- Passes the clamping force of a wheel's screw from the hub to a bearing, and sets the wheel's distance; it turns with both.
- Datum: z outward from the bearing's face; mm.
- Bearing: inner ring 12 to 14.9 diameter at z 0. The fixed outer ring starts at 15.1 and must not be touched.
- Fixed cap round it: bore 19.5, z 0 to 2. Fixed screw heads beyond it leave a 22.5 circle free.
- Aluminium wheel hub: face at z 8, 24 diameter, with a hexagon socket 11.5 across its corners.
- A 12 mm axle runs through.
- Clamping force: about 3 kN from an M5 screw.
- Two a robot, 300 a year.

The two ends want different diameters, so the spacer is stepped. At the bearing a 14.5 mm nose touches only the inner ring. At the hub it widens to 18 mm, because aluminium needs more area.

After the 0.2 mm edge breaks, the nose bears on 42 mm² and the wide end on 121 mm². At 3 kN that is 71 MPa on the bearing and 25 MPa on the hub.

The nose is 3 mm long, so the wide part turns 1 mm clear of the cap, and it passes inside the screw heads with 2.2 mm to spare. The length of 8 mm sets the wheel's place, so the second end is faced to size after parting off. The 12.1 mm bore slides over the axle. I turn it from 303 stainless bar, which cuts cleanly and needs no plating that could wear off and loosen the joint.

The model, in FreeCAD:

```python
"""Wheel spacer. The wheel's screw clamps hub, spacer and the outer bearing's inner ring against the axle's shoulder: metal on metal throughout."""

import FreeCAD as App
import Part
from FreeCAD import Vector

AXLE_COLLAR = 18
AXLE_SHOULDER = 14.5
SPACER_LENGTH, SPACER_NOSE, SPACER_BORE, SPACER_EDGE = 8, 3, 12.1, 0.2

r, nose, flange, e = SPACER_BORE / 2, AXLE_SHOULDER / 2, AXLE_COLLAR / 2, SPACER_EDGE
points = [(r + e, 0), (nose, 0), (nose, SPACER_NOSE), (flange - e, SPACER_NOSE), (flange, SPACER_NOSE + e), (flange, SPACER_LENGTH - e), (flange - e, SPACER_LENGTH),
          (r + e, SPACER_LENGTH), (r, SPACER_LENGTH - e), (r, e)]
profile = Part.Face(Part.makePolygon([Vector(x, 0, z) for x, z in points + points[:1]]))
spacer = profile.revolve(Vector(0, 0, 0), Vector(0, 0, 1), 360)

result = spacer
Part.show(result)
```
